Upper half of a small tray that holds 16 glass cups for a robot. Datum: the tray's middle, z from its underside.

- Cups: 40 mm across and 100 mm high, feet at z 2.5, in four rows of four, 60 mm apart across and 59 mm along. They must stand upright and come out straight up.
- The gripper's fingers come down to z 86.
- Lower half: a pan 231 x 237 mm, top at z 21. At its front and rear it is hollowed for fingers over its full height, 92 mm wide and up to 20 mm in from the lid's face, less round the cups' feet. Screws come up through it at x ±60, y ±59, in wells that end at z 53.
- Neighbouring trays stand at 240 mm pitch. The tray's front is flush with the machine, 122 mm before the middle, and a housing stands 125 mm behind it.
- One person lifts the full tray, about 3 kg, at both ends. In front, fingers reach under the edge, over a 45° slope in the machine's front edge, 18 mm high and 74 mm wide at its foot, 106 mm at its top. Behind, a hand comes down into a well whose floor is at z 30.
- 150 a year, often washed.

A deep lid with sixteen holes, four screw bosses and smooth washable faces calls for injection moulding. ABS is tough and stands washing. Walls are 3 mm with 1° of draft.

The lid is 238 x 244 mm and reaches from z 5, round the pan, up to z 68. There it holds each cup well above half its height and stays 18 mm under the gripper's fingers. The holes are 41 mm across and widen to 43 mm at the top, so a cup that arrives slightly off still slides in. At least 16 mm of web remains between them.

Four bosses hang 12 mm under the roof to meet the screws at z 53.

The grip notches differ. In front, 12 mm of height is enough, because fingers come from below, over the slope: from its foot, 18 mm under the tray, to the notch's top at z 17 they get 35 mm. At the rear, the hand can't get under z 30, so the notch rises to z 52 and leaves 22 mm for the fingers. A shallow scoop, 3.5 mm deep, marks the front left corner.

The model, in FreeCAD:

```python
"""Half tray top. The origin is under the tray's middle, with the front toward -y; z = 98 here is the tray's underside, the brief's z 0."""

import math
import FreeCAD as App
import Part
from FreeCAD import Vector

WALL = 3
DRAFT = 1
INNER_R = 1.2  # where a moulding's wall meets its roof or floor
MODULE_PITCH, MODULE_W, DEPTH, MODULE_R = 240, 238, 480, 20
BOSS_H = 12
BOSS_D = 7.5
PILOT_35 = 2.7
CUP_PITCH_X = 60
CUP_PITCH_Y = 59
CUP_COLUMNS = 4
HALF_ROWS = 4
TRAY_RIM = 8  # a tray is this much longer than its rows
TRAY_SKIRT = 103
TRAY_TOP = 166
GRIP_NOTCH_W, GRIP_NOTCH_TOP_W, GRIP_NOTCH_TOP = 108, 80, 115
HAND_NOTCH_TOP = 150  # the half tray's rear notch, which is reached from above
SCOOP_X, SCOOP_DEEP, SCOOP_LOW, SCOOP_HIGH = -55, 3.5, 126, 150
POCKET_D, POCKET_MOUTH = 41, 43
UP = Vector(0, 0, 1)
DOWN = Vector(0, 0, -1)


def corners(x, y, at=(0, 0)):
    return [(at[0] + i * x, at[1] + j * y) for i in (-1, 1) for j in (-1, 1)]


def push(points, span):
    """Extrudes an (x, z) polygon along y, over a span; a point's third number rounds that corner."""
    wire = Part.makePolygon([Vector(p[0], span[0], p[1]) for p in points + points[:1]])
    solid = Part.Face(wire).extrude(Vector(0, span[1] - span[0], 0))
    for p in points:
        if len(p) > 2:
            centre = Vector(p[0], (span[0] + span[1]) / 2, p[1])
            solid = solid.makeFillet(p[2], [e for e in solid.Edges if (e.CenterOfMass - centre).Length < 0.01])
    return solid


def box(us, vs, z):
    """A rectangular wire from its limits."""
    return Part.makePolygon([Vector(us[0], vs[0], z), Vector(us[1], vs[0], z), Vector(us[1], vs[1], z),
                             Vector(us[0], vs[1], z), Vector(us[0], vs[0], z)])


def cones(d, points, z0, z1, draft=DRAFT):
    """Drafted bosses or cores, d across at z0 and narrower toward z1."""
    height = abs(z1 - z0)
    end_r = d / 2 - height * math.tan(math.radians(draft))
    return [Part.makeCone(d / 2, end_r, height, Vector(x, y, z0), UP if z1 > z0 else DOWN) for x, y in points]


def drafted(w, length, r, z0, z1, edge=0):
    """A solid that has a rounded rectangle at z0 and narrows toward z1, where its edge is rounded."""
    draft = math.radians(DRAFT)
    height = z1 - z0

    # section from a corner's axis out to the wall
    base = [Vector(0, 0, z1), Vector(0, 0, z0), Vector(r, 0, z0)]
    if edge:
        centre = Vector(r - (height - edge) * math.tan(draft) - edge / math.cos(draft), 0, z1 - edge)
        start, mid, end = [centre + Vector(edge * math.cos(a), 0, edge * math.sin(a))
                           for a in (draft, (draft + math.pi / 2) / 2, math.pi / 2)]
        wire = Part.Wire([Part.Arc(start, mid, end).toShape()] + Part.makePolygon([end] + base + [start]).Edges)
    else:
        wire = Part.makePolygon(base + [Vector(r - height * math.tan(draft), 0, z1), base[0]])
    section = Part.Face(wire)

    # the core, then a side and a corner for each quarter turn
    x, y = w / 2 - r, length / 2 - r
    core = Part.makeBox(2 * x, 2 * y, height, Vector(-x, -y, z0))
    pieces = []
    for i in range(4):
        u, v = (x, y) if i % 2 == 0 else (y, x)
        side = section.translated(Vector(u, -v, 0)).extrude(Vector(0, 2 * v, 0))
        corner = section.translated(Vector(u, v, 0)).revolve(Vector(u, v, 0), UP, 90)
        pieces += [s.rotated(Vector(0, 0, 0), UP, 90 * i) for s in (side, corner)]
    return core.multiFuse(pieces).removeSplitter()


def footprint(length, inset, top, edge=0):
    return drafted(MODULE_W - 2 * inset, length - 2 * inset, MODULE_R - inset, TRAY_SKIRT, top, edge)


def tray_length(rows):
    return rows * CUP_PITCH_Y + TRAY_RIM


def tray_screws(rows):
    return corners(CUP_PITCH_X, (rows / 2 - 1) * CUP_PITCH_Y)


def cup_places(rows):
    return [((i - (CUP_COLUMNS - 1) / 2) * CUP_PITCH_X, (j - (rows - 1) / 2) * CUP_PITCH_Y) for j in range(rows) for i in range(CUP_COLUMNS)]


def tray_top_body(rows, wall=0):
    """A tray's white top with the scoop at its front left corner; with a wall, the room inside it."""
    length = tray_length(rows)
    x, y = SCOOP_X + wall, MODULE_R - length / 2 - 2 + wall
    z0, z1 = TRAY_TOP + 1, SCOOP_LOW - 10
    inset = (z0 - z1) * math.tan(math.radians(DRAFT))
    scoop = Part.makeLoft([box((-MODULE_W, x), (-length, y), z0),
                           box((-MODULE_W + inset, x - inset), (-length + inset, y - inset), z1)], True, True)
    scoop = scoop.common(push([(-MODULE_PITCH / 2, SCOOP_LOW - 3 - wall), (SCOOP_X + wall - 0.5, SCOOP_HIGH - wall, 8),
                               (SCOOP_X + wall + 0.5, TRAY_TOP + 1), (-MODULE_PITCH / 2, TRAY_TOP + 1)], (-length, 0)))
    scoop = scoop.cut(footprint(length, SCOOP_DEEP + wall, TRAY_TOP + 2))
    body = footprint(length, wall, TRAY_TOP - wall, INNER_R if wall else 2)
    return body.cut(scoop)


def cup_pockets(rows):
    return cones(POCKET_MOUTH, cup_places(rows), TRAY_TOP, TRAY_TOP - WALL, math.degrees(math.atan2((POCKET_MOUTH - POCKET_D) / 2, WALL)))


def grip_notch(top):
    return [(-GRIP_NOTCH_W / 2, TRAY_SKIRT), (GRIP_NOTCH_W / 2, TRAY_SKIRT), (GRIP_NOTCH_TOP_W / 2, top, 8), (-GRIP_NOTCH_TOP_W / 2, top, 8)]


rows = HALF_ROWS
rear_notch_top = HAND_NOTCH_TOP

top = tray_top_body(rows).cut(tray_top_body(rows, WALL))
top = top.cut(push(grip_notch(GRIP_NOTCH_TOP), (-DEPTH, 0)))
top = top.cut(push(grip_notch(rear_notch_top), (0, DEPTH)))
top = top.cut(cup_pockets(rows))

# Bosses for tapping screws that hang under the roof
roof = TRAY_TOP - WALL
top = top.multiFuse(cones(BOSS_D, tray_screws(rows), roof, roof - BOSS_H, 0.5)).removeSplitter()
top = top.cut(cones(PILOT_35 + 0.1, tray_screws(rows), roof - BOSS_H, roof, 0.5))

result = top.removeSplitter()
Part.show(result)
```
